The hub holds the two blades of a helicopter's tail rotor and lets them turn about their own length for pitch. It sits on the end of a 12 mm shaft, which drives it through a 4 mm cross pin; measure radii from that shaft's axis.

Each blade's holder, 26 mm across, starts at radius 14. In it are two 688 bearings (8 × 16 × 5), at radii 14 to 19 and 29 to 34, and an 8 mm thrust bearing that ends at 39.5. There a washer and an M5 screw keep the blade on. The holders need 0.3 mm of end float.

At 5,000 rpm each blade pulls with 2.2 kN. It also pushes sideways with 58 N at radius 192, and the drive takes 5 N m. Outdoors, 120 a year.

Both blades pull on one line, so a single turned bar from end to end lets the pulls cancel within it. It is 79 mm long, with an M5 thread 9 mm deep in each end.

The bearings set the arms at 8 mm, and that is the critical section. The side push bends them with 58 × 175 mm = 10.2 N m, or about 200 MPa on 50 mm³. The pull adds 44 MPa. Quenched and tempered 42CrMo4 has ample reserve.

The middle is 22 mm thick, to leave metal around the 12 mm shaft hole. The 4 mm pin hole crosses it at right angles.

Between middle and arm is a short step of 10.4 mm, which touches only the bearing's inner ring. It ends at radius 13.7, and that leaves the holder its 0.3 mm of float.

CAD program (FreeCAD, mm):

```python
"""Tail hub."""

import FreeCAD as App
import Part
from FreeCAD import Placement, Rotation, Vector

PITCH = {3: 0.5, 4: 0.7, 5: 0.8, 6: 1, 8: 1.25, 10: 1.5, 12: 1.75}  # ISO 261 coarse
SHIM_T = 0.5
LEAD_IN = 0.4
K5 = 0.01  # the arms are turned half of this under 8 mm, so that the bearings slide on them
UP = Rotation()
DOWN = Rotation(Vector(1, 0, 0), 180)
AFT = Rotation(Vector(1, 0, 0), -90)
PORT = Rotation(Vector(0, 1, 0), 90)
GRIP_FLOAT = 0.3
GRIP_RS = (14, 78)


def drilled(shape, places, d, depth):
    """A plain hole down from each place."""
    for place in places:
        hole = Part.makeCylinder(d / 2, depth, Vector(0, 0, -depth))
        shape = shape.cut(hole.transformed(place.toMatrix()))
    return shape


def tapped(shape, places, d, depth, pitches=3):
    """A blind thread; its core hole goes so many pitches deeper."""
    shape = drilled(shape, places, d, depth)
    return drilled(shape, places, d - PITCH[d], depth + pitches * PITCH[d])


def turned(outside, start=0, lead=LEAD_IN):
    """A round body on the z axis. outside is steps (diameter, up to z) from start. The ends are chamfered."""
    line = []
    low = start
    for d, high in outside:
        line += [(d / 2, low), (d / 2, high)]
        low = high
    (r0, z0), (r1, z1) = line[0], line[-1]
    first = [(0, z0), (r0 - lead, z0), (r0, z0 + lead)]
    last = [(r1, z1 - lead), (r1 - lead, z1), (0, z1)]
    outline = first + line[1:-1] + last
    points = [Vector(r, 0, z) for r, z in outline + outline[:1]]
    face = Part.Face(Part.makePolygon(points))
    return face.revolve(Vector(0, 0, 0), Vector(0, 0, 1), 360)


shoulder, end = GRIP_RS[0] - GRIP_FLOAT, GRIP_RS[0] + SHIM_T + 25
hub = turned([(8 - K5 / 2, -shoulder), (10.4, -12), (22, 12), (10.4, shoulder), (8 - K5 / 2, end)], start=-end)
hub = tapped(hub, [Placement(Vector(0, 0, end), UP), Placement(Vector(0, 0, -end), DOWN)], 5, 9)
# the cross holes run 1 mm past the body on each side
hub = drilled(hub, [Placement(Vector(12, 0, 0), PORT)], 12, 24)
hub = drilled(hub, [Placement(Vector(0, 12, 0), AFT)], 4, 24)

result = hub
Part.show(result)
```
